Neighbouring modules of a pipe crawler are joined through two hinges with upright 3 mm pins, 51 mm apart, by a piece of which ten are needed a year. Each pin is held in this piece by a knurl of 3.08 mm mean diameter at its upper end, and turns in the hinge's other half. Each hinge's other half is 23.6 mm high and has a 3 mm thick knuckle at mid-height, with a core of 3.3 mm radius and two radial shoulders: 128 degrees apart at one end, for 75 degrees of travel, and 115 at the other, for 62; spring legs of up to 1.3 mm wire bear 9 mm from each pin, 2.2 mm above and below the middle, with up to 0.6 Nm a pair, and the springs' coils, round the pins, reach 12 mm above and below the middle. Underneath, 11.75 mm from each pin, a toothed cable clamp of 7 x 10 mm with one 2.2 mm screw presses 1.8 mm cables 3 mm to either side of the centre line, connectors 6.5 mm long are glued at mid-length, and two 0.8 mm tether cords pull with 19 N in all.

I make the link as one open frame in sintered PA12, 60 mm long, 9 mm wide and 28 mm high. The forks are 24.2 mm high inside, which leaves 0.3 mm above and below each hinge half, but only 0.1 mm above and below its springs. Sintering can err by more than that, so a fork that measures under 24.2 mm is filed out to it before assembly.

The two plates are 1.9 mm thick. In bending they bear 600 / (2 x 1.9 x 9² / 6) = 12 MPa. Webs of 5.5 mm join them, 9 mm from the pins, where the spring legs push. Posts in front of the webs hold the legs to a pure couple.

Both hinges ask for the same stop: 128 - 75 and 115 - 62 each leave 53 degrees. So a wedge of that angle stands on each web, 3 mm thick, and ends 0.3 mm short of the knuckle's core.

The cable clamps sit on beds with two channels, 2 mm wide and deep, and their screws bite into the solid webs. Low ribs locate the connectors. The cords' eye is 4 mm thick, and 19 N across it bend its root with 19 x 3 / 14.4 = 4 MPa. The pin holes are reamed to 3 mm.

CAD program (CadQuery, mm):

```python
"""Link. An open frame with a fork at each end; its pins stand at x = 0 and x = LINK_PINS. Sockets, cable grips and the tether's eye lie under its lower plate."""

import cadquery as cq

LINK_L, LINK_W = 60, 9
LINK_PINS = LINK_L - LINK_W
PILOT_D = 1.7
PILOT_DEPTH = 9.5
LEAD_IN = 0.3
KNUCKLE_T = 3
LINK_HOLE_D = 3
LINK_H, LINK_GAP = 28, 24.2
WEB_X, WEB_T, LINK_CORNER = 9, 5.5, 1
FINGER_X = 3.6  # a wedge on the web, whose flanks point at the pin, meets the knuckle's shoulders
FINGER_SLOPE = LINK_W / 2 / WEB_X
LEG_POST_X, LEG_POST_W, LEG_POST_H, LEG_CHANNEL = 5.2, 3, 1.4, 1.5  # a post in front of each spring leg makes it take a pure couple
SOCKET_L = 6.5
SOCKET_X = ((LINK_PINS - SOCKET_L) / 2, (LINK_PINS + SOCKET_L) / 2)
RIB_W, RIB_H = 1, 0.3  # the sockets are glued in between two ribs
GRIP_X = WEB_X + WEB_T / 2
GRIP_L = 7
GRIP_W = 10
LANE_Y, LANE_W, LANE_H = 3, 2, 2  # a channel on each side of the screw
EYE_AT, EYE_R, EYE_HOLE_D = (5.2, -LINK_H / 2 - 3), 2.7, 1.8  # the tether's two cords are tied to it


def drill(body, z, side, points, diameter, depth):
    """Drills holes with chamfered mouths into the body, down from height z (side = 1) or up from it (side = -1)."""
    plane = cq.Plane(origin=(0, 0, z), xDir=(1, 0, 0), normal=(0, 0, side))
    return (
        body.copyWorkplane(cq.Workplane(plane))
        .pushPoints(points)
        .cskHole(diameter, diameter + 2 * LEAD_IN, 90, depth)
    )


frame = (
    cq.Workplane("XY")
    .moveTo(LINK_PINS / 2, 0)
    .slot2D(LINK_L, LINK_W)
    .extrude(LINK_H / 2, both=True)
)
window = (
    cq.Workplane("XY")
    .box(LINK_PINS - 2 * (WEB_X + WEB_T), 2 * LINK_W, LINK_GAP)
    .edges("|Y")
    .fillet(LINK_CORNER)
    .translate((LINK_PINS / 2, 0, 0))
)
mouths = (
    cq.Workplane("XY")
    .pushPoints([(0, 0), (LINK_PINS, 0)])
    .box(2 * WEB_X, 2 * LINK_W, LINK_GAP)
)
link = frame.cut(window).cut(mouths)

# stop finger
finger = (
    cq.Workplane("XY")
    .polyline([(x, side * x * FINGER_SLOPE) for x, side in ((FINGER_X, -1), (WEB_X, -1), (WEB_X, 1), (FINGER_X, 1))])
    .close()
    .extrude(KNUCKLE_T / 2, both=True)
)
# posts of the springs' legs
post = cq.Workplane("XY", origin=(LEG_POST_X, 0, 0)).box(
    WEB_X - LEG_CHANNEL - LEG_POST_X, LEG_POST_W, KNUCKLE_T + 2 * LEG_POST_H, centered=(False, True, True)
)
# bed of the cable grip
bed_origin = (GRIP_X, 0, -LINK_H / 2)
bed = (
    cq.Workplane("XY", origin=bed_origin)
    .rect(GRIP_L, GRIP_W)
    .extrude(-LANE_H)
    .union(cq.Workplane("XY", origin=bed_origin).rect(WEB_T, GRIP_W).extrude((LINK_H - LINK_GAP) / 2))
    .rarray(1, 2 * LANE_Y, 1, 2)
    .rect(GRIP_L, LANE_W)
    .cutBlind(-LANE_H)
)
for part in (finger, post, bed):
    link = link.union(part).union(part.rotate((LINK_PINS / 2, 0, 0), (LINK_PINS / 2, 0, 1), 180))
link = drill(link, -LINK_H / 2 - LANE_H, -1, [(GRIP_X, 0), (LINK_PINS - GRIP_X, 0)], PILOT_D, PILOT_DEPTH)

# eye, and its tie to the bed
eye_t = 2 * LANE_Y - LANE_W
eye = (
    cq.Workplane("XZ", origin=(0, eye_t / 2, 0))
    .moveTo(EYE_AT[0] - EYE_R, -LINK_H / 2)
    .lineTo(EYE_AT[0] - EYE_R, EYE_AT[1])
    .threePointArc((EYE_AT[0], EYE_AT[1] - EYE_R), (EYE_AT[0] + EYE_R, EYE_AT[1]))
    .lineTo(EYE_AT[0] + EYE_R, -LINK_H / 2 - LANE_H)
    .lineTo(GRIP_X - GRIP_L / 2, -LINK_H / 2 - LANE_H)
    .lineTo(GRIP_X - GRIP_L / 2, -LINK_H / 2)
    .close()
    .moveTo(*EYE_AT)
    .circle(EYE_HOLE_D / 2)
    .extrude(eye_t)
    .edges("%CIRCLE")
    .edges(cq.selectors.RadiusNthSelector(0))
    .chamfer(LEAD_IN)
)
ribs = (
    cq.Workplane("XY", origin=(0, 0, -LINK_H / 2))
    .pushPoints([(x + side * RIB_W / 2, 0) for x, side in zip(SOCKET_X, (-1, 1))])
    .rect(RIB_W, LINK_W)
    .extrude(-RIB_H)
)
link = link.union(eye).union(ribs)

for side in (1, -1):
    link = drill(link, side * LINK_H / 2, side, [(0, 0), (LINK_PINS, 0)], LINK_HOLE_D, LINK_H / 2)

result = link
```
